In the swivel joint of a pipe robot, a worm wheel sits on a tapered trunnion and should slip at about 10 N m. A disc spring presses it on. We need the piece that holds the spring down and sets its force; 40 a year.

Datum: the trunnion's end face, 17 mm in diameter, z outward. The wheel's outer face is at z 0.3, and the spring stands on it. The spring is 20 mm outside, 10.2 mm inside and 1.1 mm thick, 1.55 mm high when free, and gives 1.5 kN when pressed by 0.35 mm. Its upper rim is the inner one.

On the axis the trunnion has a 5.5 mm hole, with an M5 thread in the part behind it. A cover closes the space at z 4.3. Friction varies from one set to the next, so the fitter must be able to trim the slip torque. The joint runs in grease.

The spring gives about 4 kN per millimetre, so a screw tightened by feel could not set it. I make the washer bottom on the trunnion, and let a length do the setting.

A neck of 10 mm diameter centres the spring and stands on the trunnion's end. It is 1.6 mm long: 0.3 mm up to the wheel's face and 1.3 mm for the pressed spring. The screw can then be fully tight without changing the force. To raise the slip torque, the fitter laps the neck shorter; 0.01 mm adds roughly 40 N.

Lapping cannot lower the torque, though, and with a neck of 1.5 mm, which gives the full 1.5 kN, a set slips anywhere from 8.5 to 13.5 N m as its friction varies. The neck therefore starts 0.1 mm longer than that: this takes 0.4 kN off the spring, so that even the highest set starts at 13.5 x 1.1 / 1.5 = 9.9 N m and is lapped up from there.

The head is 15 mm in diameter, to cover the spring's inner rim, and 2.2 mm thick. An M5 countersunk screw lies flush in it, so the top ends at z 3.8, 0.5 mm below the cover.

Stainless 303 turns well, and the whole piece comes off the bar with its faces parallel.

The model, in build123d:

```python
"""Clutch washer. Screwed hard onto the trunnion; the length of its neck sets the spring, and is lapped to the slip torque.

The trunnion's end face, the brief's z = 0, lies at z = 31.2 here.
"""

import math
from collections import namedtuple
from build123d import *

DOWN = (0, 0, -1)
CLEAR = {2: 2.4, 2.5: 2.9, 3: 3.4, 4: 4.5, 5: 5.5, 6: 6.6, 8: 9}
SINK = 2.24  # ISO 10642 head, in diameters
Bore = namedtuple("Bore", "at way d depth kind through pitch sink", defaults=("plain", True, 0, 0))


def passing(at, way, d, depth, sunk=False):
    """Clearance hole for a screw of size d."""
    return Bore(at, way, CLEAR[d], depth, sink=SINK * d if sunk else 0)


def pilot_depth(b):
    """How deep the tap drill goes in a blind tapped hole."""
    return b.depth + 2 * b.pitch


def half_section(points):
    """The face to revolve about Z, through (r, z); (r, z, radius) is reached by an arc, counter-clockwise if positive."""
    edges = []
    for a, b in zip(points, points[1:] + points[:1]):
        p, q = Vector(a[0], 0, a[1]), Vector(b[0], 0, b[1])
        if len(b) > 2:
            rise = math.copysign(abs(b[2]) - math.sqrt(max(b[2] ** 2 - (q - p).length ** 2 / 4, 0)), b[2])
            edges.append(Edge.make_three_point_arc(p, (p + q) / 2 + Vector(q.Z - p.Z, 0, p.X - q.X).normalized() * rise, q))
        else:
            edges.append(Edge.make_line(p, q))
    return Face(Wire(edges))


def drill(bores):
    """Cuts the holes in the part that is being built."""
    for b in bores:
        r = b.d / 2
        wall = [(b.sink / 2, -1), (b.sink / 2, 0), (r, b.sink / 2 - r)] if b.sink else [(r, -1 if b.through else 0)]
        wall.append((r, b.depth + (0.3 if b.through else 0)))
        if b.kind == "tapped" and not b.through:
            wall += [(r - b.pitch / 2, b.depth), (r - b.pitch / 2, pilot_depth(b))]
        point = 0 if b.through or "flat" in b.kind else wall[-1][0] / math.tan(math.radians(59))
        tool = Solid.revolve(half_section([(0, wall[0][1]), *wall, (0, wall[-1][1] + point)]), 360, Axis.Z)
        add(Plane(b.at, z_dir=b.way) * tool, mode=Mode.SUBTRACT)


WORM_Y = 28
WHEEL_FACE = 7
CONE_END = 31.2
DISC_SPRING = (10.2, 20, 1.1)
DISC_FITTED = 1.3  # before the neck is lapped; low enough in force for the set with the highest friction
CLUTCH_WASHER_D = 15
CLUTCH_TOP = 35
WHEEL_TOP = WORM_Y + WHEEL_FACE / 2
SPRING_TOP = WHEEL_TOP + DISC_FITTED
CLUTCH_WASHER = [(0, CONE_END), (DISC_SPRING[0] / 2 - 0.1, CONE_END), (DISC_SPRING[0] / 2 - 0.1, SPRING_TOP), (CLUTCH_WASHER_D / 2, SPRING_TOP), (CLUTCH_WASHER_D / 2, CLUTCH_TOP), (0, CLUTCH_TOP)]
CLUTCH_BOLT = passing((0, 0, CLUTCH_TOP), DOWN, 5, CLUTCH_TOP - CONE_END, True)
section = CLUTCH_WASHER
holes = [CLUTCH_BOLT]

with BuildPart() as p:
    revolve(half_section(section), Axis.Z)
    drill(holes)

result = p.part
```
